- Job: with a tapped partner behind, it clamps two air-treatment modules face to face on an O-ring. At 20 bar they push apart with 1.7 kN; allow 1.5 kN of clamp at this piece.
- Datum: joint plane x = 0, port axis y = z = 0; this piece sits at negative y.
- Each module offers an ear 22 tall (z = ±11). It is 2.6 thick from the joint plane at y = −22 and thickens at 30° to 5.2 at y = −17.5.
- Space beside the ears: 8.3 each side of the joint, as deep as y = −17.5.
- The bodies' top and bottom plates, from about z = ±26 to ±29, reach out to y = −25.
- Trim covers leave a slot 17 wide; their faces are at y = −34.5.
- Two M6 countersunk screws, 90° heads, run along y at z = ±22, heads to the front.
- 0–80 °C, indoors. 8,000 a year.

The ears are wedges, so the piece is a strip with a matching 30° notch: pulling it back squeezes both ears together. It must seat on the flanks and nowhere else. The notch root therefore stays 0.8 mm off the ear tips, and the strip 0.8 mm off the bodies.

Zinc die casting forms notch, jaws and pockets at once; only the two screw holes, 6.6 mm with 12.6 mm countersinks, are machined.

The jaws are about 3 mm thick at the tips and 5.7 mm at the root. With 1.5 kN acting about 2.7 mm from the root over 26 mm of length, bending is near 30 MPa. Round roots of 0.8 mm ease the corner. Small pockets core the thick middle, and the ribs left between them tie the jaws together. The strip is 16.2 mm wide, which leaves 0.4 mm to each trim cover.

The part in CadQuery (millimetres):

```python
"""Front connector."""

from math import radians, tan
import cadquery as cq

HALF = 35
TOP = 29
NOTCH_Y = 25
EAR_Y = 22
EAR_Z = 11
EAR_TIP = 2.6
WEDGE = 30
TIE_Z, CONNECTOR_BACK = 22, -NOTCH_Y - 0.8  # connector screws; the strips stay off the bodies, so that their wedges draw up


def pad(y, z, w, h, length, draft=1, r=1):
    """A rectangular boss or pocket that narrows along its way, toward the front."""
    outline = cq.Sketch().rect(w, h).vertices().fillet(r)
    return cq.Workplane("XZ", origin=(0, y, z)).placeSketch(outline).extrude(length, taper=draft)


def ear(y):
    """Thickness of a port pad's ear, at y from the port axis."""
    return EAR_TIP + (EAR_Y - y) * tan(radians(WEDGE))


back, root = CONNECTOR_BACK, -EAR_Y - 0.8

strip = pad(back, 0, 16.2, 2 * TOP + 0.4, HALF + back)

# short jaws with round roots
jaws = (
    cq.Workplane("ZX", origin=(0, back, 0))
    .rect(2 * EAR_Z + 4, 15.8)
    .extrude(-back - 18.3, taper=1.5)
)
notch = (
    cq.Workplane("XY")
    .polyline([(ear(18), -18), (ear(-root), root), (-ear(-root), root), (-ear(18), -18)])
    .close()
    .extrude(EAR_Z + 3, both=True)
    .edges("|Z")
    .edges("<Y")
    .fillet(0.8)
)
strip = strip.union(jaws).cut(notch)

for z in (-7.5, 0, 7.5):
    strip = strip.cut(pad(root, z, 3.4, 2.8, 9, 2))  # cored; the ribs between tie the jaws
for s in (-1, 1):
    strip = strip.cut(pad(back, s * 15, 5.2, 3, 6, 2.5))

result = (
    strip.copyWorkplane(cq.Workplane("XZ", origin=(0, -HALF, 0)))
    .pushPoints([(0, TIE_Z), (0, -TIE_Z)])
    .cskHole(6.6, 12.6, 90)
)
```
